A small fan motor needs a core that holds two ball bearings in line and carries the stator. Heights are from the outer face of the fan's plastic base, z = 0, in mm.

- Bearings: size 693, 3 x 8 x 4, bonded in, at z = 3.2 to 7.2 and 21.5 to 25.5. A preload of 4 N pushes them towards each other.
- Stator: bore 10.04, from z = 15.5 to 25.5, bonded on.
- Circuit board: a hole of 11.4 round the core at z = 9.5 to 10.5.
- Plastic base: moulded round the core's lower end, up to z = 9.2.
- A 3 mm shaft turns inside at 16,000 rpm.
- The stator's torque reaction, at most 39.6 W / 1,676 rad/s = 24 mNm, passes through the core into the base.
- Intake air up to 60 °C; two in each product, 200,000 a year.

Both bearing seats must stay in line while the plastic round them shrinks and warms, so I make the core of metal. Free-cutting brass C360 turns quickly from bar; the part is then gripped in a collet and bored from its other end.

The seats are 8.02, which leaves 0.02 for the adhesive. Between them the bore narrows to 7. That makes two shoulders, 0.5 high, which meet only the outer rings and take the preload.

Outside, the lower part is 11 across and passes the board's hole with 0.2 all round. At z = 15.5 it steps down to 10, so the stator slides on and stops at the step. The wall round the upper bearing is still 1 thick.

A groove, 10 across from z = 4 to 6, fills with plastic and locks the tube lengthways. A smooth end would leave the 24 mNm to the plastic's grip alone, so a straight knurl takes it: 69 grooves, 0.2 deep at 0.5 pitch, from z = 6 to 8.5. It is 11 across its teeth and leaves a plain band for the mould to shut on at 9.2. Chamfers at both mouths lead the bearings in.

CAD program (CadQuery, mm):

```python
"""Bearing tube, with a straight knurl on its moulded-in end."""

import cadquery as cq

BEARING_D, BEARING_GLUE, BEARING_W, BEARING_Z = 8, 0.02, 4, (3.2, 21.5)  # size 693
TUBE_D, TUBE_SEAT, TUBE_BORE, WAIST_D, WAIST_Z = 11, 10, 7, 10, (4, 6)
TUBE_TOP = BEARING_Z[1] + BEARING_W
STATOR_Z = 15.5
KNURL_TOP, KNURL_GROOVES, KNURL_DEPTH = 8.5, 69, 0.2  # from the waist up, 0.5 pitch

TUBE_OUTSIDE = [(TUBE_D / 2, 0), (TUBE_D / 2, WAIST_Z[0]), (WAIST_D / 2, WAIST_Z[0]), (WAIST_D / 2, WAIST_Z[1]), (TUBE_D / 2, WAIST_Z[1]),
                (TUBE_D / 2, STATOR_Z), (TUBE_SEAT / 2, STATOR_Z), (TUBE_SEAT / 2, TUBE_TOP - 0.3), (TUBE_SEAT / 2 - 0.3, TUBE_TOP)]

r, low, high = (BEARING_D + BEARING_GLUE) / 2, BEARING_Z[0] + BEARING_W, BEARING_Z[1]

# square bars on edge, which cut the knurl's V grooves
knurl = (
    cq.Workplane("XY", origin=(0, 0, WAIST_Z[1]))
    .polarArray(TUBE_D / 2, 180 / KNURL_GROOVES, 360, KNURL_GROOVES)
    .polygon(4, 2 * KNURL_DEPTH)
    .extrude(KNURL_TOP - WAIST_Z[1])
)

result = (
    cq.Workplane("XZ")
    .polyline([*TUBE_OUTSIDE, (r + 0.2, TUBE_TOP), (r, TUBE_TOP - 0.2), (r, high), (TUBE_BORE / 2, high),
               (TUBE_BORE / 2, low), (r, low), (r, 0.2), (r + 0.2, 0)])
    .close()
    .revolve(360, (0, 0, 0), (0, 1, 0))
    .cut(knurl)
)
```
